Design the rotor that carries four sliding vanes in an oil-free vacuum pump running at 1,725 rpm. The grey iron chamber has a 100 mm bore, its centre 7 below the shaft axis, and its end faces are 80.15 apart. Since no oil seals it, the rotor should pass the top of the bore with 0.06 to 0.09 and have 0.1 to 0.2 of end clearance in all.

The steel shaft has a 25.02 seat with a 27.5 collar at one end, and an 8 mm wide key, 40 long, that stands 3 proud. Each vane is 4.95 thick, 80.08 long and 42 deep, and at least half of it must stay guided when it is furthest out. The rotor may run 40 K hotter than the chamber. We make 3,000 pumps a year.

The diameter follows from the gap: 100 − 2 × (7 + 0.075) = 85.85. Being 40 K hotter adds 0.019 to the radius. Grey iron matches the chamber, so the clearances survive when everything warms together.

A vane 42 deep can't stand in a radial slot, because only 30 mm lie between shaft and rim. I move the slots 20 off the axis, where they run 43 deep at mid-width and still leave 5 mm of iron beside the bore. They are 5 wide and open at both ends, so a cutter passes straight through.

The keyway points at 45° to the slots, into the thickest iron, and keeps 3.5 from the nearest one. The 25.00 bore shrinks onto the shaft, and a chamfer at the collar end leads it on. The blank is turned, slotted and broached. Its outside and faces are then ground true to the bore, since the gap depends on that.

The model, in FreeCAD:

```python
"""Rotor."""

import FreeCAD as App
import Part
from FreeCAD import Vector

BORE_D = 100
LENGTH = 80
OFFSET = 7
TOP_GAP = 0.075
ROTOR_D = BORE_D - 2 * (OFFSET + TOP_GAP)
VANES, SLOT_W, SLOT_OFF, SLOT_FLOOR, KEY_ANGLE = 4, 5, 20, -5.5, 45  # a vane put in backwards still clears the floor
LEAD_IN = 0.6
SHAFT_D = 25
ROTOR_KEY = (8, 7, 40, 4)
KEY_PLAY = 0.3

ORIGIN = Vector(0, 0, 0)
Z = Vector(0, 0, 1)
BOTTOM = Vector(0, 0, -LENGTH / 2)


def keyway_top(d, key):
    return d / 2 - key[3] + key[1] + KEY_PLAY


rotor = Part.makeCylinder(ROTOR_D / 2, LENGTH, BOTTOM)
rotor = rotor.cut(Part.makeCylinder(SHAFT_D / 2, LENGTH, BOTTOM))
keyway = Part.makeBox(keyway_top(SHAFT_D, ROTOR_KEY), ROTOR_KEY[0], LENGTH,
                      Vector(0, -ROTOR_KEY[0] / 2, -LENGTH / 2))
rotor = rotor.cut(keyway)
rotor = rotor.cut(Part.makeCone(SHAFT_D / 2 + LEAD_IN, SHAFT_D / 2 - LEAD_IN, 2 * LEAD_IN, BOTTOM))
rotor = rotor.rotated(ORIGIN, Z, KEY_ANGLE)

slot = Part.makeBox(ROTOR_D, SLOT_W, LENGTH, Vector(SLOT_FLOOR, SLOT_OFF - SLOT_W / 2, -LENGTH / 2))
for i in range(VANES):
    rotor = rotor.cut(slot.rotated(ORIGIN, Z, i * 360 / VANES))

result = rotor.removeSplitter()
Part.show(result)
```
